This plate carries about 5.5 kg (an estimate) of rails, ducts and switchgear in a wall cabinet, and goes in and out with them through a 558 mm square opening, into which hinge screws stand 4.1 mm on the right and blanking plugs 1.5 mm on the left, in front of a space 597 mm square; 1,000 are needed a year. From its centre, four M8 studs with 14 mm collars stand at x ±250, y ±270 mm. M5 screws, reached only from the front, hold rails at y 140 and −30 (x −165, 35, 232) and at y −200 (x −113, 62, 260), which must be earthed through the plate, ducts at y 226, 56 and −114 (x −200, 20, 240), an upright duct at x −254.5 (y 176, −64), an earth lead at (2, −246) and the fitter's cable screens at (242, −254).

With the plate in place nobody can reach a nut behind it, so all 22 M5 screws go into threads in the plate itself. At 2.5 mm thick it gives them 2.5 / 0.8 = 3.1 turns.

The studs lie 540 mm apart in height. With 15 mm beyond each hole's centre the plate becomes 570 mm high, more than the opening. It therefore goes in tilted: at 15° it measures 570 × cos 15° = 551 mm. Between the hinge screws and the plugs 558 − 4.1 − 1.5 = 552.4 mm is clear, so its width of 549 mm leaves 1.7 mm on each side, if it goes in 1.3 mm left of the opening's middle.

The stud holes are 10 mm, which gives 1 mm of play round the M8 threads and makes it easier to drop a loaded plate over four of them. With the plate centred, the collars bear on 2 mm all round.

I use galvanised sheet and leave it unpainted, because paint would part the rails from earth. The laser cuts the outline and holes, and the threads follow. There are also fourteen 5.5 mm holes near the upper and lower edges and two 8 mm square ones.

The model, in OpenSCAD:

```openscad
// Mounting plate.

$fn = 96;

plate_w = 549;
plate_h = 570;
plate_t = 2.5;
plate_studs = [for (sy = [-1, 1], sx = [1, -1]) [sx * 250, sy * 270]];
plate_holes = [for (sy = [-1, 1], x = [-225, -200, -175, -150, 150, 175, 200]) [x, sy * 271]];
plate_squares = [[225, -271], [264, -231]];
plate_r = 4;
plate_stud_hole = 10;
plate_hole = 5.5;
plate_square = [8, 8, 2];  // width, height, corner radius
top_y = 140;
middle_y = -30;
bottom_y = -200;
rail_ys = [top_y, middle_y, bottom_y];
rail_screws = concat(
    [for (y = [top_y, middle_y], x = [-165, 35, 232]) [x, y]],
    [for (x = [-113, 62, 260]) [x, bottom_y]]
);
duct_w = 40;
duct_ys = [for (y = rail_ys) y + 86];
duct_x = duct_w / 2;
riser_x = (duct_w - plate_w) / 2;
riser_y = duct_ys[1];
duct_fixings = [-220, 0, 220];
riser_fixings = [-120, 120];
duct_screws = concat(
    [for (y = duct_ys, x = duct_fixings) [duct_x + x, y]],
    [for (y = riser_fixings) [riser_x, riser_y + y]]
);
plate_earth_at = [242, -254];
tag_at = [2, -246];

plate_taps = concat(rail_screws, duct_screws, [tag_at, plate_earth_at]);

module holes(d, at) {
    for (p = at)
        translate(p)
            circle(d = d);
}

module pads(w, h, r, at = [[0, 0]]) {
    for (p = at)
        translate(p)
            offset(r = r)
                square([w - 2 * r, h - 2 * r], center = true);
}

translate([0, 0, -plate_t])
    linear_extrude(height = plate_t)
        difference() {
            pads(plate_w, plate_h, plate_r);
            holes(plate_stud_hole, plate_studs);
            holes(plate_hole, plate_holes);
            pads(plate_square[0], plate_square[1], plate_square[2], plate_squares);
            holes(5, plate_taps);  // M5
        }
```
